- Seats one end of a compression spring in a robot's suspension. The same part should serve both ends; eight per robot, 1,600 a year.
- Springs: 17 mm bore, up to 23 mm outside, 50 mm long as fitted.
- Guide: a steel shoulder screw on the spring's axis, 8 mm in diameter, with 60 mm between its 13 mm head and the top of a post. The post's flat top is 11 mm across.
- At rest the lower cup stands on the post. A rocker then lifts it by up to 7 mm, with two rounded lands on either side of a 15 mm slot.
- The rocker tilts by up to 6°, so its push moves off centre.
- Load: 138 N at rest, up to 235 N lifted.
- No grease; floor dust is likely.

The lower cup has to slide on steel without grease, so it is acetal, turned from bar.

The 60 mm guide less the 50 mm spring leaves 5 mm for each flange. The flange is 26 mm across: it covers the spring and reaches 5.5 mm over each of the rocker's lands, while the post stands in the slot between them.

An off-centre push would jam a short ring. The 8.1 mm bore is therefore 17 mm long, twice the guide's diameter. That length comes from a 12 mm spigot, which also centres the spring: 16.5 mm in a 17 mm bore, with a 1 mm lead. When the spring is squeezed to 43 mm, the two spigots are still 19 mm apart.

On the flat faces the pressure is low: under the screw's head, 235 N on 81 mm² is 2.9 MPa. The rocker's rounded lands press harder, along a line, so wear there is to be tested.

CAD program (build123d, mm):

```python
"""Spring cup."""

from build123d import *

SPRING_BORE = 17
GUIDE_D = 8
CUP_D = 26
CUP_FLANGE = 5
CUP_LENGTH = 17
CUP_PLAY = 0.1


def turned(profile):
    """Revolves (radius, z) corners about Z."""
    revolve(Face(Wire.make_polygon([(r, 0, z) for r, z in profile])), Axis.Z)


CUP_SPIGOT_R = SPRING_BORE / 2 - 0.25
CUP_PROFILE = [(CUP_SPIGOT_R - 1, CUP_LENGTH), (CUP_SPIGOT_R, CUP_LENGTH - 1), (CUP_SPIGOT_R, CUP_FLANGE), (CUP_D / 2, CUP_FLANGE), (CUP_D / 2, 0)]

bore = (GUIDE_D + CUP_PLAY) / 2
with BuildPart() as part:
    turned([(bore, CUP_LENGTH), *CUP_PROFILE, (bore, 0)])

result = part.part
```
